- Large pulley of the flat-belt drive that speeds up a grinding spindle.
- All distances are from the shoulder of the motor's shaft, which lies level with the motor's flange. The shoulder is 25 mm in diameter, and the fixed flange reaches in to 25.1 mm round it.
- Shaft: 24 mm in diameter, 50 long, tapped M8 in its end. The key is 8 wide and reaches 15 from the axis.
- Motor stand: a plate from 0 to 12, with a 130 mm hole round the shaft.
- Belt: 34 wide, 2 thick, its middle at 41.
- Speeds: the motor turns at 2,860 rpm. The spindle's pulley is 50 in diameter and must reach about 9,700 rpm.
- Peak torque: 4 N m at the spindle, so 13.6 N m here.
- Room beyond the plate: 125 mm radius, up to 130 from the datum.
- Vibration would mark the ground bores.
- 60 a year, running in a closed guard.

Counting the belt's 2 mm, a diameter of 175 mm gives 2,860 x 177/52 = 9,735 rpm at the spindle.

- **Material:** aluminium. The pulley's 540 cm³ weigh 1.5 kg; in steel they would put 4.2 kg on the end of the motor's shaft. The rim runs at 26 m/s, so the pulley is balanced.
- **Cup shape:** a hub of 56 mm passes through the stand's hole. The 12 mm web and the rim start at 16 mm, 4 mm clear of the plate. The cup opens away from the motor, so the fixing at the shaft's end is easy to reach and stays inside the rim. The hub starts at 2, because from 0 its turning end would rub on the motor's fixed flange, with no clearance. The shaft's shoulder ends at 0 and can't hold it there, so the bore is closed at 50 by a 4 mm wall. An M8 x 20 screw with a 3 mm washer clamps this wall to the shaft's end, with 13 mm of thread in the shaft, and keeps the hub 2 mm off the flange.
- **Rim:** 50 mm wide, from 16 to 66, with its middle under the belt's. That leaves 8 mm on each side. Its edges are 0.3 mm lower in radius than the middle, and this crown keeps the belt centred.
- **Making:** turned from bar, with the room round the hub milled out. The keyway is slotted from the motor's side and runs out into a groove at the bottom of the bore, 32 mm in diameter and 4 mm wide.

The part in FreeCAD (millimetres):

```python
"""Wheel motor pulley. A cup that opens away from the motor."""

import FreeCAD as App
import Part
from FreeCAD import Vector

MOTOR_SHAFT = (24, 50)
HUB_GAP, HUB_WALL, SCREW_HOLE = 2, 4, 9  # off the motor's flange; the wall that is clamped to the shaft's end, and its hole
MOTOR_HUB_L = MOTOR_SHAFT[1] + HUB_WALL
KEYWAY_GROOVE = (32, 4)  # the slotting tool runs out here: diameter, width
MOTOR_KEYWAY = (8, MOTOR_SHAFT[0] / 2 + 3.3)
WHEEL_MOTOR_PULLEY_D = 175
WHEEL_PULLEY_X = (1374, 1424)
WHEEL_MOTOR = Vector(1440, 370, 1215)
CROWN = 0.3
PULLEY_WEB = 12
PULLEY_HUB = 56


def spun(points):
    """A body of revolution about z through (r, z)."""
    corners = [Vector(r, 0, z) for r, z in points]
    profile = Part.Face(Part.makePolygon(corners + corners[:1]))
    return profile.revolve(Vector(0, 0, 0), Vector(0, 0, 1), 360)


def keyway(width, reach, a, b):
    return Part.makeBox(width, reach, b - a, Vector(-width / 2, 0, a))


def crowned(d, a, b):
    """The rim of a pulley for a flat belt: (r, z) from a to b."""
    return [(d / 2 - CROWN, a), (d / 2, a + 0.3 * (b - a)), (d / 2, b - 0.3 * (b - a)), (d / 2 - CROWN, b)]


start, end = (WHEEL_MOTOR.x - x for x in WHEEL_PULLEY_X[::-1])
r, hub, rim = MOTOR_SHAFT[0] / 2, PULLEY_HUB / 2, WHEEL_MOTOR_PULLEY_D / 2 - 9
groove, runout = KEYWAY_GROOVE[0] / 2, MOTOR_SHAFT[1] - KEYWAY_GROOVE[1]
part = spun([
    (r, HUB_GAP),
    (hub, HUB_GAP),
    (hub, start),
    *crowned(WHEEL_MOTOR_PULLEY_D, start, end),
    (rim, end),
    (rim, start + PULLEY_WEB),
    (hub, start + PULLEY_WEB),
    (hub, MOTOR_HUB_L),
    (SCREW_HOLE / 2, MOTOR_HUB_L),
    (SCREW_HOLE / 2, MOTOR_SHAFT[1]),
    (groove, MOTOR_SHAFT[1]),
    (groove, runout),
    (r, runout),
])
part = part.cut(keyway(*MOTOR_KEYWAY, HUB_GAP, runout + 1))

result = part
Part.show(result)
```
